On a ball screw's 15 mm journal, a lock nut has to clamp the inner rings of a bearing pair, but its thread begins too far away. Fill that gap. From the screw's shoulder, the bearings take up the first 18 mm and the M15 x 1 thread starts at 28 mm. The inner ring is 20.5 mm across at its face. Around the first 5 mm of the gap the housing has a fixed bore of 28 mm, which must not be touched; beyond that it is wider. The screw turns at up to 2400 rpm in both directions, with a peak thrust of 1050 N that may pass through this part. It is greased and enclosed. 120 are needed each year.

Both faces must be parallel, or tightening the nut bends the journal. A plain ring turned from C45 bar and faced on both ends does that only if the faces are parallel within 0.01 mm, so the second is cut in soft jaws bored in place, with the first flat against their step.

It is 11 mm long. The gap from bearing to thread is 10 mm, so the extra millimetre makes the nut seat on the ring before it runs out of thread.

The 20 mm outside diameter keeps it on the inner ring's 20.5 mm face, clear of the seal and the outer ring, with 4 mm to the housing all round. The 15.25 mm bore slides over the journal without locating on it. That leaves a wall of 2.4 mm and 131 mm² of steel, so the peak thrust gives only 1050 / 131 = 8 MPa.

CAD program (FreeCAD, mm):

```python
"""Bearing spacer 20. Its face on the bearings is z = 0, 18 mm from the screw's shoulder, and +z points to the nut."""

import FreeCAD as App
import Part
from FreeCAD import Vector

journal = 15
journal_l = 40
lock_l = 12
pair_l = 18

length = journal_l - lock_l - pair_l + 1
spacer = Part.makeCylinder((journal + 5) / 2, length)
spacer = spacer.cut(Part.makeCylinder((journal + 0.25) / 2, length + 2, Vector(0, 0, -1)))

result = spacer
Part.show(result)
```
